Behind the high pressure packing of a plunger pump, something has to carry the packing's thrust and keep it from being squeezed out along the plunger. That is this piece; we need 900 a year.

The datum is the shoulder in the seal support that it pushes on, with forward toward the packing. The shoulder is open up to 17 mm across. The support's bore is 24 mm from 0 to 3 mm. The liner follows: a wider mouth up to 7 mm, then a 24 mm bore. A PEEK back-up ring of 14 x 24 mm lies with its rear face at 12 mm. The plunger is 14 mm, polished carbide, and runs at a mean 2 m/s.

At 1,100 bar the packing pushes with 110 MPa on the ring between 14 and 24 mm: 32.8 kN. Water wets everything. The piece must also line the support up with the liner.

The piece may touch a moving carbide plunger in water, so I turn it from phosphor bronze, which is kinder to the plunger than steel.

It is a plain sleeve 12 mm long. At 23.95 mm outside it has 0.05 mm of play in both 24 mm bores. It sits 3 mm deep in the support and 5 mm in the liner's true bore, and so lines the two up.

The 14.1 mm bore leaves 0.05 mm a side round the plunger, a small gap for the back-up ring to bridge. The edges toward that ring stay square, since a chamfer would open the gap just where the ring is pressed. Only the other end has a 0.3 mm chamfer outside, to enter the support.

That end bears between 17 and 23.35 mm, on 201 mm², so 32.8 kN makes 163 MPa. Cast phosphor bronze yields at about 130 to 170 MPa and could be crushed there, so the stock must be hard-drawn bar that yields at 300 MPa or more, 1.8 times the load.

The part in FreeCAD (millimetres):

```python
"""Seal bushing."""

import FreeCAD as App
import Part
from FreeCAD import Vector

BORE = 14
PLAY = 0.05
CHAMBER = 24
SEAL_BUSH_L = 12

body = Part.makeCylinder((CHAMBER - PLAY) / 2, SEAL_BUSH_L)
bottom_edges = [e for e in body.Edges if e.BoundBox.ZMax < 0.1]
body = body.makeChamfer(0.3, bottom_edges)  # square toward the back-up ring

bore = Part.makeCylinder((BORE + 0.1) / 2, SEAL_BUSH_L + 2, Vector(0, 0, -1))

result = body.cut(bore)
Part.show(result)
```
